An air cylinder works a wheel gripper through this toothed bar, which turns a pinion of module 2 with 20 teeth. The cylinder's axis passes 33 mm from the pinion's axis, and a plastic guide face stands 48.1 mm from it on the same side. With the jaws closed, the 20 mm piston rod ends 54 mm short of the pinion's centre line; it has an M10 thread and a 5 mm lock nut, and pushes 45 mm toward the pinion to open. Above the cylinder's axis a plate lies 17 mm away, and below it other moving bars lie 15 mm away, with screw heads that stand 1 mm out of them. The force reaches 990 N. Make 300 a year, for dusty air and little grease.

A short length of bright C45 bar needs only teeth and one threaded hole. Bright bar comes straight and to size, so its back can slide on the guide as it is: 30 mm deep, it leaves 0.1 mm there, which keeps the teeth from climbing out of mesh.

The bar is 25 mm high, centred on the rod, and clears the plate by 4.5 mm, the bars below by 2.5 and their screw heads by 1.5. At that width a tooth that takes all 990 N at its tip sees about 46 MPa at its 4.8 mm root, so strength doesn't call for hardening. Wear may: the flanks press on the pinion's with about 470 MPa, near what soft C45 bears for long, and dust with little grease makes it worse. Check the play at each service; if it grows, the teeth must be induction hardened.

Closed, the pinion meets the rack 20 mm from its free end; open, 4 mm from the rod's end. That makes it 69 mm long. The M10 hole is 16 mm deep, for a stud that the nut locks. The teeth are cut 0.15 mm thin for play, and the rack is blackened.

The model, in build123d:

```python
"""Drive rack, along x. With the jaws closed, the pinion's axis is the z axis and the rod joins the -x end.

z = 0 is the bar's underside, 12.5 mm below the cylinder's axis.
"""

import math
from dataclasses import dataclass
from build123d import *

EDGE = 0.5  # lead-in chamfer
PITCH = {3: 0.5, 4: 0.7, 5: 0.8, 6: 1, 8: 1.25, 10: 1.5, 12: 1.75, 16: 2, 20: 2.5}
CLEARANCE = {3: 3.4, 4: 4.5, 5: 5.5, 6: 6.6, 8: 9, 10: 11, 12: 13.5, 16: 18, 20: 22}
COUNTERBORE = {4: 8, 5: 10, 6: 11, 8: 15, 10: 18, 12: 20, 20: 42}
PRESSURE_ANGLE = 20
SPLINES, HUB_PILOT = {10: (0.4, 4), 25: (0.5, 6.5)}, 1.5
UP, DOWN = (Align.CENTER, Align.CENTER, Align.MIN), (Align.CENTER, Align.CENTER, Align.MAX)
WAYS = {"+X": (1, 0, 0), "-X": (-1, 0, 0), "+Y": (0, 1, 0), "-Y": (0, -1, 0), "+Z": (0, 0, 1), "-Z": (0, 0, -1)}


def facing(way, x=0, y=0, z=0):
    """A work plane that looks along one of the part's axes."""
    return Plane((x, y, z), x_dir=WAYS["+Y" if "X" in way else "+X"], z_dir=WAYS[way])


def span(x0, x1, y0, y1):
    return [(x0, y0), (x1, y0), (x1, y1), (x0, y1)]


def both_sides(points):
    """The points and their mirror images across the y axis."""
    return [*points, *((-p[0], *p[1:]) for p in reversed(points))]


def outline(points, radius=0):
    """A polygon with round corners; a point's third number is its own radius."""
    area = sum(a[0] * b[1] - a[1] * b[0] for a, b in zip(points, [*points[1:], points[0]]))
    with BuildSketch(mode=Mode.PRIVATE) as sketch:
        Polygon(*(p[:2] for p in points[::1 if area > 0 else -1]), align=None)
        for x, y, *own in points:
            if size := own[0] if own else radius:
                fillet(sketch.vertices().sort_by_distance((x, y, 0))[0], size)
    return sketch.sketch


def steps(start, *lengths, bore=False, edge=EDGE):
    """The line of a stepped shaft or bore from (diameter, end) pairs, chamfered at its ends and shoulders."""
    out, sizes, line = -1 if bore else 1, [d for d, _ in lengths], []
    for k, (d, end) in enumerate(lengths):
        first = edge and (k == 0 or out * (d - sizes[k - 1]) > 4 * edge)
        last = edge and (k == len(sizes) - 1 or out * (d - sizes[k + 1]) > 4 * edge)
        line += [(d - 2 * out * edge, start), (d, start + edge)] if first else [(d, start)]
        line += [(d, end - edge), (d - 2 * out * edge, end)] if last else [(d, end)]
        start = end
    return line


def spline_form(d):
    """Module, teeth and the hub's bore."""
    module = SPLINES[d][0]
    return module, round(d / module) - 2, d - 4 * module


@dataclass
class Holes:
    """Clearance holes for screws of that size. The heads bear on the plane, in counterbores `sink` high."""
    plane: Plane
    points: list
    size: float
    depth: float
    sink: float = 0

    @property
    def d(self):
        return CLEARANCE[self.size]

    @property
    def counterbore(self):
        return COUNTERBORE[self.size]

    @property
    def places(self):
        return [self.plane.location * Pos(*point) for point in self.points]

    def cut(self):
        with Locations(*self.places):
            Cylinder(self.d / 2, self.depth, align=DOWN, mode=Mode.SUBTRACT)
            if self.sink:
                Cylinder(self.counterbore / 2, self.sink, align=UP, mode=Mode.SUBTRACT)


@dataclass
class Reamed(Holes):
    """H7 holes. A blind one is drilled a little deeper than it is reamed."""
    through: bool = False

    @property
    def d(self):
        return self.size

    @property
    def pilot(self):
        return round(self.size - 0.2, 1), self.depth + 1

    def cut(self):
        super().cut()
        if not self.through:
            with Locations(*self.places):
                Cylinder(self.pilot[0] / 2, self.pilot[1], align=DOWN, mode=Mode.SUBTRACT)


@dataclass
class Tapped(Reamed):
    fine: float = 0

    @property
    def pitch(self):
        return self.fine or PITCH[self.size]

    @property
    def pilot(self):
        return self.size - self.pitch, self.depth + 2.5 * self.pitch

    @property
    def threads(self):
        return [{"male": False, "d": self.size, "pitch": self.pitch, "from": at.position, "to": (at * Pos(0, 0, -self.depth)).position} for at in self.places]


def machine(features):
    for feature in features.values():
        feature.cut()


CENTRE = [(0, 0)]


@dataclass
class Wheel:
    """A spur wheel from z = 0; the rack takes only its module and teeth."""
    module: float
    teeth: int
    end: float
    bore: float
    key: int = 0
    nose: float = 0
    splined: bool = False
    start = 0

    @property
    def length(self):
        return self.end + 2 * bool(self.nose)

    @property
    def lines(self):
        nose = [(self.nose, self.length)] if self.nose else []
        minor = [(spline_form(round(self.bore))[2], self.length - 2 * HUB_PILOT)] if self.splined else []
        return steps(0, (self.module * (self.teeth + 2), self.end), *nose, edge=0.3), steps(0, *minor, (self.bore, self.length), bore=True, edge=0.3)

    @property
    def keyway(self):
        return (self.bore, self.key, 0, self.length) if self.key else None

    @property
    def spline(self):
        return (round(self.bore), 0, self.length) if self.splined else None


GRIPPER_PINION = Wheel(2, 20, 42, 14)
RACK_DEPTH = 30
DRIVE_RACK_HEIGHT = 25
DRIVE_RACK_ENDS = (-49, 20)
RACK_LINE, RACK_BACKLASH = GRIPPER_PINION.module * GRIPPER_PINION.teeth / 2, 0.15
RACK_MIDDLE = RACK_LINE - GRIPPER_PINION.module + RACK_DEPTH / 2
ROD_THREAD = 10
DRIVE_RACK_CUTS = {"rod hole": Tapped(facing("-X", DRIVE_RACK_ENDS[0], RACK_MIDDLE, DRIVE_RACK_HEIGHT / 2), CENTRE, ROD_THREAD, 16)}
ends = DRIVE_RACK_ENDS
height = DRIVE_RACK_HEIGHT
features = DRIVE_RACK_CUTS

module = GRIPPER_PINION.module
pitch, slope = math.pi * module, math.tan(math.radians(PRESSURE_ANGLE))
gap = both_sides([((pitch / 2 + RACK_BACKLASH) / 2 - depth * slope, RACK_LINE + depth) for depth in (-module, 1.25 * module)])
with BuildPart() as piece:
    with BuildSketch():
        add(outline(span(*ends, RACK_LINE - module, RACK_LINE - module + RACK_DEPTH)))
        with Locations(*((k * pitch, 0) for k in range(round(ends[0] / pitch), round(ends[1] / pitch) + 1))):
            Polygon(*gap, align=None, mode=Mode.SUBTRACT)
    extrude(amount=height)
    machine(features)

result = piece.part
```
